Design the forearm of a small servo arm. Datum: the elbow axis is x, through y = z = 0; y points to the hand, z up.

At the elbow it is driven by the right one of two horns; the left one only guides. Both are 19.2 across, face outward at x ±18.2 and have four M3 on a 14 circle. The upper arm, 51 wide, stays 17 mm from the axis, and the elbow servo's corners turn within 21 mm of it.

At the far end it holds the wrist servo: axis parallel, at y 134.9, z 5.2; case from y 99.8, z −7.15 to 17.55, x ±15.9, with 14 wide covers to 17.3 right and 17.7 left. M2 screws at z −5.05 and 15.45, y 105.9 right and 102.2 left. A sleeve, 46.2 by 24.2 inside and centred on z 0, slides on from the front to y 90 and holds the upper screws. Stay 17 mm short of the wrist axis.

A lead runs along the left. Peak torque is 2.9 N m, case heat 70 °C; 1,000 a year.

The link is a fork at the elbow and two cheeks at the wrist, 24 deep throughout. Only the right leg takes the elbow's torque. It is 12.6 by 24, so 2.9 N m bends it at 2900 / (12.6 × 24² / 6) = 2.4 MPa if solid and square-edged, or about 3 with its edges rounded and bevelled. With thin infill the skin sees more, still far below PETG's strength.

The ears have a radius of 12, which clears the upper arm by 5. The fork keeps its full opening to about y 16, is only 0.4 narrower a side at y 21, where the servo's corners pass, and closes in a round crotch.

At the other end the cheeks rise only to z 12, so the servo's upper part is left to the sleeve. They end at y 117.7, 17.2 from the wrist axis. A 16 mm window saves weight, and diamond vents under the servo let heat out.

It is printed flat on its underside, so the layers run along the link. PETG bears the servo's heat, which PLA would not. A clip on the left leg guides the lead.

The model, in build123d:

```python
"""Forearm."""

import math
from build123d import *

PAN_Z = 46.6  # midway between the pan servo's horns
SHOULDER_Y, SHOULDER_Z = 30.4, 119
ELBOW_Y, ELBOW_Z = 28, 112.6
WRIST_Y, WRIST_Z = 134.9, 5.2
ROLL_Y = 61.1  # face of the roll horn: the tool face
JAW_X, JAW_Y = 20.2, 23.4
SERVO_TAIL = 35.1
SERVO_W = 24.7
SERVO_LAND = 15.9
RIDGE_W, RIDGE_FRONT, RIDGE_BACK = 14, 17.3, 17.7  # raised covers on both faces
SERVO_HOLE_Y = 10.25
SERVO_HOLE_FRONT = -29
SERVO_HOLE_BACK = -32.7
HORN_D = 19.2
HORN_FACE = 18.2
HORN_PCD = 14
FIT, SLIDE = 0.1, 0.3  # a side: a push fit round a servo or under a sleeve; room for what must not touch
LEAD_IN = 0.6
FORK_IN, EAR_R = 17.4, 12  # half the gap of a fork, and the radius of its ears
M3 = 3
M3_CLEAR = 3.3
M3_BORE = 6
M3_GRIP = 3
M2_CLEAR = 2.3
M2_BORE = 4.3
M2_GRIP = 1.8
THROUGH = 80  # a cut that goes right through
CLIP_W, CLIP_H, CLIP_ROOM, CLIP_MOUTH, CLIP_R = 11.6, 3.7, (5.4, 2.1), 1.5, 1.2
VENT, VENT_PITCH = 4, (8.4, 10.2)  # diamond vents round the servos
ARM_HALF = 12  # half the depth of upper arm and forearm
OPENING_BEVEL, CROTCH_BEVEL_FROM = 3, 10  # round the crotch and the window of both
WINDOW_W = 16
ARM_CLIP_L = 10
FORE_FORK_X, FORE_X, FORE_EDGE, FORE_TAPER = 30, 25.7, 4, (40, 47)
FORE_CROTCH, FORE_WINDOW = (24, 61, 9), (65, 92)
FORE_NECK, FORE_END, FORE_CHEEK_X, CHEEK_EDGE = 90, 117.7, 23, 2
FORE_BEVEL = [(-30, 11), (-28, 9), (-22, -12)]  # the left ear thins toward its tip, for the lead's loop
FORE_CLIP_Y, FORE_VENTS_Y = 16, 104.5


def frame(origin, x, z):
    return Location(Plane(origin=origin, x_dir=x, z_dir=z))


X, Y, Z = Vector(1, 0, 0), Vector(0, 1, 0), Vector(0, 0, 1)
SERVO_IN = {
    "base": frame((0, 0, PAN_Z), Y, Z),
    "shoulder": frame((0, SHOULDER_Y, SHOULDER_Z), Z, X),
    "upper arm": frame((0, ELBOW_Y, ELBOW_Z), Y, X),
    "forearm": frame((0, WRIST_Y, WRIST_Z), Y, X),
    "wrist": frame((0, ROLL_Y - HORN_FACE, 0), X, Y),
    "hand": frame((JAW_X, JAW_Y, 0), X, Z),
}
HORNS_IN = {
    "shoulder": frame((0, 0, PAN_Z), Y, Z),
    "upper arm": frame((0, 0, 0), Z, X),
    "forearm": frame((0, 0, 0), Y, X),
    "wrist": frame((0, 0, 0), Y, X),
    "hand": frame((0, -HORN_FACE, 0), X, Y),
    "jaw": frame((0, 0, 0), Y, Z),
}
HORN_HOLES = [(HORN_PCD / 2 * math.cos(a), HORN_PCD / 2 * math.sin(a)) for a in map(math.radians, range(45, 360, 90))]
POCKET_HALF, POCKET_END, POCKET_LAND = SERVO_W / 2 + FIT, SERVO_TAIL + FIT, SERVO_LAND + FIT
FORE_CLIP = frame((-FORE_FORK_X, FORE_CLIP_Y, 0), Y, -X)


def outline(points):
    """A closed outline; a third number rounds that corner."""
    with BuildSketch() as sketch:
        Polygon(*[p[:2] for p in points], align=None)
        for u, v, radius in (p for p in points if len(p) == 3):
            fillet(sketch.vertices().sort_by_distance((u, v, 0))[0], radius)
    return sketch.sketch


def both_sides(points):
    """The right half of an outline, and its mirror image."""
    return points + [(-p[0], *p[1:]) for p in reversed(points)]


def discs(diameter, places, point=None):
    """Circles; with point, teardrops whose tips lie at that angle, so that they print lying."""
    with BuildSketch() as sketch:
        with Locations(*places):
            Circle(diameter / 2)
            if point is not None:
                Rectangle(diameter / 2, diameter / 2, rotation=point - 45, align=Align.MIN)
    return sketch.sketch


def diamonds(wide, long, places, radius=0):
    with BuildSketch() as sketch:
        with Locations(*places):
            Polygon((wide / 2, 0), (0, long / 2), (-wide / 2, 0), (0, -long / 2), align=None)
        if radius:
            fillet(sketch.vertices(), radius)
    return sketch.sketch


def vents(middle, size=VENT, pitch=VENT_PITCH[1], rows=2):
    """Rows of four diamond vents."""
    return diamonds(size, size, [((i - 1.5) * VENT_PITCH[0], middle + (j - (rows - 1) / 2) * pitch) for i in range(4) for j in range(rows)])


def prism(sketch, axis, start, end, mode=Mode.ADD):
    """Extrudes a sketch along an axis. Its own axes are (y, z) along "x", (x, z) along "y", (x, y) along "z"."""
    plane, way = {"x": (Plane.YZ.offset(start), X), "y": (Plane.XZ.offset(-start), Y), "z": (Plane.XY.offset(start), Z)}[axis]
    extrude(plane * sketch, abs(end - start), dir=way if end > start else -way, mode=mode)


def block(x, y, z, mode=Mode.ADD):
    """A box between two values on each axis."""
    with Locations([(sum(x) / 2, sum(y) / 2, sum(z) / 2)]):
        Box(abs(x[1] - x[0]), abs(y[1] - y[0]), abs(z[1] - z[0]), mode=mode)


def span(size, middle=0):
    return middle - size / 2, middle + size / 2


def rim(faces):
    """The edges round a run of faces, without the creases between them."""
    edges = [edge for face in faces for edge in face.edges()]
    return [edge for edge in edges if sum(edge.is_same(other) for other in edges) == 1]


def crotch(closes, meets, radius, start=-2 * EAR_R):
    """The opening of a fork, from beyond its ears to its rounded end."""
    return outline([(FORK_IN, start), (FORK_IN, closes, 4 * radius), (0, meets, radius), (-FORK_IN, closes, 4 * radius), (-FORK_IN, start)])


def window(start, end):
    """A link's lightening window, round at its start."""
    with BuildSketch() as sketch:
        with Locations((0, start + WINDOW_W / 2)):
            Circle(WINDOW_W / 2)
            Rectangle(WINDOW_W, end - start - WINDOW_W / 2, align=(Align.CENTER, Align.MIN))
    return sketch.sketch


def opening_bevels(fork, slot):
    """What the bevels round a link's crotch and window take from both its faces; the link runs along y."""
    with BuildPart() as bevels:
        for opening in (crotch(*fork, CROTCH_BEVEL_FROM), window(*slot)):
            extrude(Plane.XY.offset(ARM_HALF - OPENING_BEVEL) * opening, OPENING_BEVEL, dir=Z, taper=-45)
        split(bisect_by=Plane.XZ.offset(-slot[1]))
        mirror(about=Plane.XY)
    return bevels.part


def pocket_section(flare=0.0):
    """A servo's pocket seen from its mouth, with grooves for the ridges."""
    half, land, groove = POCKET_HALF + flare, POCKET_LAND + flare, RIDGE_W / 2 + SLIDE + flare
    return outline(both_sides([(groove, -RIDGE_BACK - SLIDE - flare), (groove, -land), (half, -land), (half, land), (groove, land), (groove, RIDGE_FRONT + SLIDE + flare)]))


def servo_pocket(mouth, floor=-POCKET_END):
    """The room for a servo that slides along x, from a mouth with a lead-in all round to a floor."""
    throat = mouth + math.copysign(LEAD_IN, floor - mouth)
    with BuildPart() as pocket:
        prism(pocket_section(), "x", floor, throat)
        loft([Plane.YZ.offset(throat) * pocket_section().face(), Plane.YZ.offset(mouth) * pocket_section(LEAD_IN).face()], ruled=True)
    return pocket.part


def servo_screw_holes(point, faces=(1, -1), reach=12):
    """Clearance holes and counterbores for the screws into a servo's case."""
    with BuildPart() as holes:
        for face in faces:
            places = [(SERVO_HOLE_FRONT if face > 0 else SERVO_HOLE_BACK, side * SERVO_HOLE_Y) for side in (-1, 1)]
            prism(discs(M2_CLEAR, places), "z", face * (SERVO_LAND - FIT), face * (SERVO_LAND + M2_GRIP))
            prism(discs(M2_BORE, places, point), "z", face * (SERVO_LAND + M2_GRIP), face * (SERVO_LAND + M2_GRIP + reach))
    return holes.part


def horn_seats(point, faces=(1, -1), slides=True, reach=12):
    """A shallow seat that centres each horn, open toward the ear's tip with a lead-in, and its four counterbored holes."""
    with BuildPart() as seats:
        for face in faces:
            inner, floor, head = face * (FORK_IN - FIT), face * HORN_FACE, face * (HORN_FACE + M3_GRIP)
            prism(discs(HORN_D + 4 * FIT, [(0, 0)]), "z", inner, floor)
            if slides:
                block((-2 * EAR_R, 0), span(HORN_D + 4 * FIT), (inner, floor))
                prism(outline([(-HORN_D / 2, floor), (-2 * EAR_R, floor), (-2 * EAR_R, floor + face * 4 * LEAD_IN)]), "y", *span(HORN_D + 4 * FIT))
            prism(discs(M3_CLEAR, HORN_HOLES), "z", floor, head)
            prism(discs(M3_BORE, HORN_HOLES, point), "z", head, head + face * reach)
    return seats.part


def horn_driver_hole(reach=15):
    """Lets a driver reach the screw in the output shaft."""
    with BuildPart() as hole:
        prism(discs(M3, [(0, 0)]), "z", FORK_IN, HORN_FACE + reach)
    return hole.part


def cable_clip(length):
    """Two hooks with rounded ends on the face z = 0, under which a lead runs along x."""
    room, high = CLIP_ROOM
    with BuildPart() as clip:
        for side in (-1, 1):
            hook = [(CLIP_W / 2, -1), (CLIP_W / 2, CLIP_H - 2), (CLIP_W / 2 - 2, CLIP_H), (CLIP_MOUTH / 2, CLIP_H), (CLIP_MOUTH / 2, high), (room / 2, high), (room / 2, -1)]
            prism(outline([(side * u, v) for u, v in hook]), "x", *span(length))
        prism(outline(both_sides([(length / 2, -1), (length / 2, CLIP_H, CLIP_R)])), "y", *span(CLIP_W), Mode.INTERSECT)
    return clip.part


def cheek_outline(play=0.0):
    """Section of the forearm's end, inside the sleeve."""
    x, z = FORE_CHEEK_X + play, ARM_HALF + play
    return outline(both_sides([(x - CHEEK_EDGE, -z), (x, CHEEK_EDGE - z), (x, z - CHEEK_EDGE), (x - CHEEK_EDGE, z)]))


floor = WRIST_Z - POCKET_HALF
plan = [(FORE_FORK_X, -THROUGH), (FORE_FORK_X, FORE_TAPER[0], 8), (FORE_X, FORE_TAPER[1], 8), (FORE_X, FORE_END)]
with BuildPart() as arm:
    with BuildSketch(Plane.YZ):
        Circle(EAR_R)
        Rectangle(FORE_NECK, 2 * ARM_HALF, align=(Align.MIN, Align.CENTER))
    extrude(amount=FORE_FORK_X + 1, both=True)
    prism(outline(both_sides(plan)), "z", -ARM_HALF, ARM_HALF, Mode.INTERSECT)
    for side in (-1, 1):
        fillet([e for e in rim([f for f in arm.faces() if side * f.normal_at().X > 0.7]) if e.center().Y < FORE_NECK - 1], FORE_EDGE)
    prism(outline(FORE_BEVEL + [(-FORE_FORK_X, -EAR_R)]), "z", -ARM_HALF, ARM_HALF, Mode.SUBTRACT)
    # the cheeks, over which the sleeve slides up to a shoulder
    prism(cheek_outline(), "y", FORE_NECK, FORE_END)
    chamfer(arm.edges().group_by(Axis.Y)[-1], LEAD_IN)
    prism(crotch(*FORE_CROTCH), "z", -ARM_HALF, ARM_HALF, Mode.SUBTRACT)
    add(HORNS_IN["forearm"] * horn_seats(90), mode=Mode.SUBTRACT)
    add(HORNS_IN["forearm"] * horn_driver_hole(), mode=Mode.SUBTRACT)
    prism(window(*FORE_WINDOW), "z", -ARM_HALF, ARM_HALF, Mode.SUBTRACT)
    add(opening_bevels(FORE_CROTCH, FORE_WINDOW), mode=Mode.SUBTRACT)
    block(span(WINDOW_W), (FORE_WINDOW[1], FORE_END), (floor, ARM_HALF), Mode.SUBTRACT)
    add(SERVO_IN["forearm"] * servo_pocket(FORE_END - WRIST_Y), mode=Mode.SUBTRACT)
    add(SERVO_IN["forearm"] * servo_screw_holes(90), mode=Mode.SUBTRACT)
    prism(vents(FORE_VENTS_Y), "z", -ARM_HALF, floor, Mode.SUBTRACT)
    add(FORE_CLIP * cable_clip(ARM_CLIP_L))

result = arm.part
```
